- Turns a brake's friction disc with the motor shaft and lets it slide. Positions run inward from the hub's outer end.
- Shaft: 17.99 mm, with a shoulder at 16.2 and a circlip at 0. A key 6 mm wide and 14 long stands 2.5 mm out of it.
- Disc: steel, 1.5 mm thick, between 4.85 and 6.55 as it slides. Its opening is cut to suit the hub, inside linings of 58 mm bore.
- The hub is pushed through the loose disc from outside, and must centre it and find its opening unaided.
- Clear bores round the hub: 48 mm from 0 to 3.6, 38 mm from 7.6 to 11.4, then 30 mm.
- 11.4 N m both ways; play from shaft to disc at most 0.8 degrees.
- Brake dust, no oil; 3,000 a year.

A square drives the disc with flats that can be ground, which keeps the play low. The hub is pressed and sintered with square, taper and keyway; then bore and flats are ground and the keyway is broached.

The square is 35 mm with its corners cut to 45 across, so it passes the 48 mm bore. It is 7.1 mm long. Its full flats end at 6.5, where the chamfer begins, and cover the disc's travel but for the last 0.05 mm, a thirtieth of the disc's thickness.

Behind it a taper runs from the neck's 28 mm to 33.9 mm over 4 mm, and on into the 0.6 mm chamfer on the square, whose foot is 33.8 mm across. A taper that ended at 33.6 mm would leave a ledge of 0.1 mm a side there, on which the disc can hang. The taper centres a loose disc from up to 3.5 mm off, 17.5 less 14; one that lies further off is caught by the neck's end.

The chamfer then turns the disc into line, but only from about 2.5 degrees off: 0.6 mm at the flat's end, 13.7 mm from its middle. A disc that lies further round, up to 45 degrees, stops the hub, so the need to centre the disc and find its opening unaided is unmet. No lead-in on the square cures this. At 45 degrees off, each corner meets the middle of a flat and pushes straight outwards, which turns the disc neither way. Behind the full flats the corners also have only 1.1 mm, from 6.5 to 7.6, in which to shrink from 22.5 mm off the axis to less than the 19 mm of the 38 mm bore. A form with more sides has such dead points too.

The choice is therefore the lead engineer's. The surest way is to change the order in the brief: the disc is put on the square at the bench, and both are pushed onto the shaft together, before the plate with the 48 mm bore goes on. If the order stays, the disc must be set by hand to within 3 mm of the centre, then turned by its rim, under a light push on the hub, until the square drops in. That is help by hand, and leaves the need unmet.

The neck is 28 mm, 1 mm clear of the 30 mm bore all round, with 1.8 mm of wall at the keyway's corners. The full length is 16 mm, for 0.2 mm of end play.

On the key's straight part, 8 mm long and some 2.2 mm high, the torque gives 11,400/9/17.6, about 70 MPa.

The model, in OpenSCAD:

```openscad
// Brake hub, drawn from its outer end at z = 0; the brief's positions run toward -z.

$fn = 96;
eps = 0.01;

KEY_PLAY = 0.01;
HUB_SQUARE = 35;
HUB_D = 45;
HUB_T = 7.1;
HUB_NECK = 28;
HUB_L = 16;
HUB_BORE = 18;
// the taper centres the disc, and the chamfer turns it the last 2.5 degrees onto the square
HUB_CHAMFER = 0.6;
HUB_TAPER_D = 34.8;
HUB_TAPER_L = 5;
KEY_B = 6;
KEY_T2 = 2.8;
CORNER_R = 1.5;

module hub_square(inset = 0) {
    offset(r = CORNER_R - inset)
        offset(delta = -CORNER_R)
            intersection() {
                rotate(45) square(HUB_SQUARE, center = true);
                square(HUB_D, center = true);
            }
}

module keyed_bore() {
    circle(d = HUB_BORE);
    translate([-(KEY_B + KEY_PLAY) / 2, 0])
        square([KEY_B + KEY_PLAY, HUB_BORE / 2 + KEY_T2]);
}

difference() {
    union() {
        // square with its inner edge chamfered
        hull() {
            translate([0, 0, HUB_CHAMFER - HUB_T])
                linear_extrude(HUB_T - HUB_CHAMFER) hub_square();
            translate([0, 0, -HUB_T])
                linear_extrude(eps) hub_square(HUB_CHAMFER);
        }
        // both ends lie inside the hub, so that no ledge catches the disc
        translate([0, 0, HUB_CHAMFER - HUB_T - HUB_TAPER_L])
            cylinder(h = HUB_TAPER_L, r1 = HUB_NECK / 2 - 0.3, r2 = HUB_TAPER_D / 2);
        translate([0, 0, -HUB_L])
            cylinder(h = HUB_L, d = HUB_NECK);
    }
    translate([0, 0, -HUB_L - eps])
        linear_extrude(HUB_L + 2 * eps) keyed_bore();
    // chamfer at the bore's inner end
    translate([0, 0, -HUB_L - eps])
        cylinder(h = 1 + eps, r1 = HUB_BORE / 2 + 0.3 + eps, r2 = HUB_BORE / 2 - 0.7);
}
```
